This part closes the front of a 20 mm bore air cylinder, mounts it, and lets an 8 mm rod out. Measure from its front face. M22x1.5 mounting thread on a 22 mm nose, mounting face at 20 mm; a G1/8 port square to the axis at 28.2 mm; the barrel (20 mm bore, 0.65 mm wall) butts at 36 mm, and a bead 0.6 mm deep is rolled into the part 2.4 mm behind that. The piston lands on its end at 44 mm. A rod seal of 14 mm sits from 1.5 to 8.5 mm, with a 15 mm retaining bead from 3 to 5 mm; behind it comes a pressed bush, 12 mm across and 12 mm long. A 17 x 1.5 O-ring seals the barrel. Pressure reaches 10 bar, so 314 N pulls on the joint. There is room for 30 mm across. We need 20,000 a year.

Nearly every surface here is a fit, a thread or a seal, so I turn the part from 6061-T6 bar, then mill and tap the port and anodise. A casting would need the same cuts and could leak through its pores.

The body is 27 mm across, with a flat 11.5 mm from the axis for the port. The port's drill breaks into a 9.5 mm bore, which leaves a ring of π/4 × (9.5² − 8²) = 21 mm² round the rod for the air. That bore is smaller than the bush, so its shoulder stops the bush at 20.5 mm.

The spigot is 19.95 mm, with a groove for the rolled bead. The O-ring's groove, 17.6 mm across, lies inboard of it and leaves 1.2 mm for the 1.5 mm cord, a squeeze of 20%. The seal snaps into a 15.2 mm groove; about 2.5 mm of metal remains between that and the root of the mounting thread.

The model, in build123d:

```python
"""Front cap."""

from math import radians, tan
from build123d import *

BORE = 20
CAP_D, CAP_L = 27, 16
NOSE_D, NOSE_L, NOSE_PITCH, NOSE_CHAMFER = 22, 20, 1.5, 1.1  # M22 x 1.5 on the nose
THREAD_TURNS, THREAD_DEPTH, THREAD_ROOT, THREAD_ANGLE = 11, 0.92, 0.25, 60  # ISO 68 profile
EDGE = 0.4
SPIGOT_D, SPIGOT_L, SPIGOT_LEAD = 19.95, 8, 0.7
BEAD_AT, BEAD_R, BEAD_DEPTH = 2.4, 1.5, 0.6  # rolled joint, from the cap's shoulder
CAP_GROOVE_D, CAP_GROOVE_AT, CAP_GROOVE_W = 17.6, 4.5, 2
AIRWAY_D = 9.5
PORT_D = 9.728
PORT_DRILL = 8.8
PORT_AT, PORT_FLAT = 8.2, 11.5  # from the mounting face; from the axis
PORT_MOUTH_D, PORT_TAPPED, PORT_DRILLED = 10.2, 7, 9.8
BUSH_D = 12
BUSH_L = 12
SEAL_D, SEAL_SEAT_L = 14, 7
SEAL_SUNK = 1.5  # the seal lies so deep in the nose that its lip stays clear of the spanner flats on the rod, even when the piston's rubber buffer gives at the rear end and lets the rod in further
SEAL_GROOVE_D, SEAL_GROOVE_AT, SEAL_GROOVE_W = 15.2, 1.5, 2
PORT_Z = NOSE_L + PORT_AT
CAP_SHOULDER = NOSE_L + CAP_L
CAP_END = CAP_SHOULDER + SPIGOT_L
SEAL_GROOVE_Z, BUSH_Z = SEAL_SUNK + SEAL_GROOVE_AT, SEAL_SUNK + SEAL_SEAT_L


def half_section(*corners, plane=Plane.XZ):
    """The face to revolve, from its corners as (diameter, length)."""
    with BuildSketch(plane) as face:
        with BuildLine():
            Polyline(*[(d / 2, z) for d, z in corners], close=True)
        make_face()
    return face.sketch


def port_section():
    """G1/8 port in a cap's flat."""
    mouth = Plane((0, -PORT_FLAT, PORT_Z))
    return half_section(
        (0, 0), (PORT_MOUTH_D, 0), (PORT_D, (PORT_MOUTH_D - PORT_D) / 2), (PORT_D, PORT_TAPPED), (PORT_DRILL, PORT_TAPPED),
        (PORT_DRILL, PORT_DRILLED), (0, PORT_DRILLED), plane=mouth)


def thread_turn():
    """One turn of the groove of the right-hand M22 x 1.5 thread."""
    root, over = NOSE_D - 2 * THREAD_DEPTH, NOSE_D + 0.1
    mouth = THREAD_ROOT + (over - root) * tan(radians(THREAD_ANGLE / 2))
    with BuildPart() as groove:
        with BuildLine() as path:
            Helix(NOSE_PITCH, NOSE_PITCH, NOSE_D / 2)
        sweep(half_section((root, -THREAD_ROOT / 2), (over, -mouth / 2), (over, mouth / 2), (root, THREAD_ROOT / 2)), path.line, is_frenet=True)
    return groove.part


def cap_body():
    """The cap before it is bored: threaded end, body with its port, and the spigot for the barrel."""
    groove, turn = CAP_SHOULDER + CAP_GROOVE_AT, thread_turn()
    with BuildPart() as cap:
        revolve(half_section(
            (0, 0), (NOSE_D - 2 * NOSE_CHAMFER, 0), (NOSE_D, NOSE_CHAMFER), (NOSE_D, NOSE_L),
            (CAP_D - 2 * EDGE, NOSE_L), (CAP_D, NOSE_L + EDGE), (CAP_D, CAP_SHOULDER - EDGE), (CAP_D - 2 * EDGE, CAP_SHOULDER),
            (SPIGOT_D, CAP_SHOULDER), (SPIGOT_D, groove), (CAP_GROOVE_D, groove), (CAP_GROOVE_D, groove + CAP_GROOVE_W),
            (SPIGOT_D, groove + CAP_GROOVE_W), (SPIGOT_D, CAP_END - SPIGOT_LEAD), (SPIGOT_D - 2 * EDGE, CAP_END), (0, CAP_END)), Axis.Z)
        with Locations((0, 0, CAP_SHOULDER + BEAD_AT)):
            Torus(BORE / 2 - BEAD_DEPTH + BEAD_R, BEAD_R, mode=Mode.SUBTRACT)
        for k in range(-1, THREAD_TURNS):
            with Locations((0, 0, k * NOSE_PITCH)):
                add(turn, mode=Mode.SUBTRACT)
        split(bisect_by=Plane.XZ.offset(PORT_FLAT), keep=Keep.BOTTOM)
        revolve(port_section(), Axis((0, 0, PORT_Z), (0, 1, 0)), mode=Mode.SUBTRACT)
    return cap.part


bush_end = BUSH_Z + BUSH_L
with BuildPart() as cap:
    add(cap_body())
    revolve(half_section(
        (0, 0), (SEAL_D + 2 * EDGE, 0), (SEAL_D, EDGE), (SEAL_D, SEAL_GROOVE_Z), (SEAL_GROOVE_D, SEAL_GROOVE_Z),
        (SEAL_GROOVE_D, SEAL_GROOVE_Z + SEAL_GROOVE_W), (SEAL_D, SEAL_GROOVE_Z + SEAL_GROOVE_W), (SEAL_D, BUSH_Z),
        (BUSH_D + EDGE, BUSH_Z), (BUSH_D, BUSH_Z + EDGE), (BUSH_D, bush_end), (AIRWAY_D, bush_end),
        (AIRWAY_D, CAP_END - EDGE), (AIRWAY_D + 2 * EDGE, CAP_END), (0, CAP_END)), Axis.Z, mode=Mode.SUBTRACT)

result = cap.part
```
